A cable box is bolted to the side of a painting robot's turret, and the joint between them has to hold air at up to 1.5 kPa. We need the seal for it, 300 a year.

Both faces are flat and end up 1.6 mm apart. With x from the turret's turning axis and z from the floor, the turret's pad has corners at (-98, 704), (-56, 565), (52, 565) and (36, 694), with 14 mm radii. The box covers the whole pad.

Four M8 screws pass through at (-72, 682), (16, 672), (36, 586) and (-30, 584). Cables and returning air pass through a round opening of 62 mm at (-12, 628). Solvent vapour and paint reach the outer edge. The joint is opened now and then for repairs.

Solvent rules out ordinary rubbers, so this is FKM sheet, cut flat. A moulded seal would need a tool and a groove, which 300 a year and 1.5 kPa don't justify.

The sheet is 2 mm thick and is squeezed to 1.6, or by 20%. If it covered the whole pad, it couldn't be. Rubber keeps its volume: a full sheet holds 24,700 mm³ and the faces leave it 20,200 at 1.6 mm, so some 4,500 would have to bulge out, about 4 mm deep along the outer edge and the opening. Dry faces grip so wide a sheet that four M8 screws stop well short of that.

So the seal is a frame 4 mm wide, 1 mm inside the pad's edge and tacked to the pad. A washer 1.6 mm thick and 15 mm across goes on each screw, between the faces, to set the gap; the box's designer is asked to list these four with the screws. Squeezed by 20%, the frame spreads by 0.5 mm to each side, and stays on the pad and 0.3 mm clear of the nearest washer. At some 5 N/mm², its 1,880 mm² take about 9.4 kN, and four M8 screws give over 40.

A full sheet lies flat and can't be fitted askew, but that doesn't make up for the missed squeeze. Nor does the frame need ears: it passes outside the screws, whose heads are inside the box and whose threads are sealed with thread lock. The washers stay 9 mm clear of the cable opening.

The outline stays 1 mm inside the pad, so that no rubber shows at the edge to catch paint; a margin of 0.5 mm would be used up at the full squeeze. The frame's one window takes in all four screws and the 62 mm way, so it has no other holes.

CAD program (build123d, mm):

```python
"""Conduit box gasket, drawn flat: x is the brief's x, y is its height z, and z runs through the sheet."""

import math
from build123d import *

GASKET = 2


def belt(circles, inset=0):
    """The face inside a belt round circles (u, v, radius), anticlockwise; it runs on the far side of one whose radius is negative."""
    circles = [(Vector(u, v), r - inset) for u, v, r in circles]
    normals = []
    for (a, ra), (b, rb) in zip(circles, circles[1:] + circles[:1]):
        normals.append((b - a).normalized().rotate(Axis.Z, -math.degrees(math.acos((ra - rb) / (b - a).length))))
    edges = []
    for k, (centre, r) in enumerate(circles):
        before, after, (following, r_next) = normals[k - 1], normals[k], circles[(k + 1) % len(circles)]
        heading = Vector(-before.Y, before.X)
        edges += [Edge.make_tangent_arc(centre + before * r, heading, centre + after * r), Edge.make_line(centre + after * r, following + after * r_next)]
    return Face(Wire(edges))


def corner_circles(corners, inset=0, least=2):
    circles = []
    for k, (u, v, r) in enumerate(corners):
        here = Vector(u, v)
        a, b = (here - Vector(*corners[k - 1][:2])).normalized(), (Vector(*corners[(k + 1) % len(corners)][:2]) - here).normalized()
        inward = Vector(-a.Y - b.Y, a.X + b.X) / (1 + a.dot(b))
        radius = max(r - inset, least) if a.cross(b).Z > 0 else -max(r + inset, least)
        centre = here + inward * (inset + radius)
        circles.append((centre.X, centre.Y, radius))
    return circles


def rounded(corners, inset=0, least=2):
    """The face inside corners (u, v, radius), anticlockwise, drawn in by inset."""
    return belt(corner_circles(corners, inset, least))


MARGIN, FRAME_WIDTH = 1, 4  # the frame spreads by 0.5 to each side when it is squeezed to 1.6


def hose_pad():
    return [(-98, 704, 14), (-56, 565, 14), (52, 565, 14), (36, 694, 14)]


outline = rounded(hose_pad(), MARGIN)
thickness = GASKET
holes = ()
windows = [rounded(hose_pad(), MARGIN + FRAME_WIDTH)]  # the screws, their washers and the cables' way lie inside it

with BuildPart() as piece:
    with BuildSketch():
        add(outline)
        for window in windows:
            add(window, mode=Mode.SUBTRACT)
        for places, diameter in holes:
            with Locations(*places):
                Circle(diameter / 2, mode=Mode.SUBTRACT)
    extrude(amount=thickness)

result = piece.part
```
